A long, thin spring drives the piston of a toy launcher and would buckle without support. It is put in last, from behind, through the closed case. This part seats it and keeps it straight.

Datum: the spring's rear seat, on its axis; distances run forwards.

- The spring is 5.6 mm outside with 0.6 mm wire. It pushes with up to 11 N.
- At rest the hollow piston covers it from 21.6 mm onwards.
- The piston draws back up to 21 mm. The spring's front seat, inside it, then comes to 27.6 mm.
- The way in through the case is 6.3 mm square. A hole of 2.4 mm in its right wall, which is 1.7 mm thick, lies 3 mm behind the datum and 0.6 mm below the axis.
- The turret's shell is close behind: 5.9 mm from the datum at axis height, 3.9 mm at 3 mm above it.
- 100,000 a year.

The rod has to support all of the spring that the piston leaves bare, 21.6 mm, yet stay clear of the spring's seat in the drawn piston, at 27.6 mm. At 26 mm it does both, with 1.6 mm to spare. It is 4 mm thick inside a spring of 4.4 mm, so the coils can't bow far, and its tip is tapered to find them.

Behind it is a head 6 mm square, which slides into the 6.3 mm opening and gives the spring a flat seat. It reaches 5.3 mm back, and its upper rear corner is cut away to follow the turret's shell.

One tapping screw through the case's side wall pins the head. It carries the full 11 N, which over 2.2 × 4 mm of plastic is about 1.3 MPa, so ABS serves. The mould splits through the rod's axis, where the screw's hole also draws.

The part in CadQuery (millimetres):

```python
"""Spring guide. Its rod runs inside the whole of the spring that the piston leaves bare; a screw through the case pins its head.
Drawn where it stands in the toy: x runs to the rear, y to the right, z up, and the brief's datum is at (120, 0, 116)."""

import cadquery as cq

LEAST_DRAFT = 0.6
LEAD_IN = 0.3
SMALL_SCREW = dict(d=2.2, length=6.5, head_d=4.2, head_h=1.83, pilot=1.7, clear=2.4, boss=4.6, well=4.8)  # tapping screw 2.2 x 6.5
BARREL_Z = 116
GUN_SPRING_X = 120  # its seat, the head of the guide
GUIDE_D, GUIDE_LENGTH, GUIDE_HEAD, GUIDE_SCREW = 4, 26, 6, (123, 115.4)


def guide_head():
    """The head of the spring's guide seen from the side, cut back to the turret's sloping back."""
    half, x, end = GUIDE_HEAD / 2, GUN_SPRING_X, GUIDE_SCREW[0] + 2.3
    return [
        (x, BARREL_Z - half),
        (end, BARREL_Z - half),
        (end, BARREL_Z - 0.4),
        (end - 0.7 * (half + 0.4), BARREL_Z + half),
        (x, BARREL_Z + half),
    ]


rod = (
    cq.Workplane("YZ", origin=(GUN_SPRING_X + 0.5, 0, BARREL_Z))
    .circle(GUIDE_D / 2)
    .extrude(-(GUIDE_LENGTH + 0.5))
    .faces("<X")
    .chamfer(0.8)
)

guide = (
    cq.Workplane("XZ")
    .polyline(guide_head())
    .close()
    .extrude(GUIDE_HEAD / 2, both=True, taper=LEAST_DRAFT)
    .union(rod)
    .faces(">Y")
    .workplane(origin=(GUIDE_SCREW[0], GUIDE_HEAD / 2, GUIDE_SCREW[1]))
    .cskHole(SMALL_SCREW["pilot"], SMALL_SCREW["pilot"] + 2 * LEAD_IN, 90)
)

result = guide
```
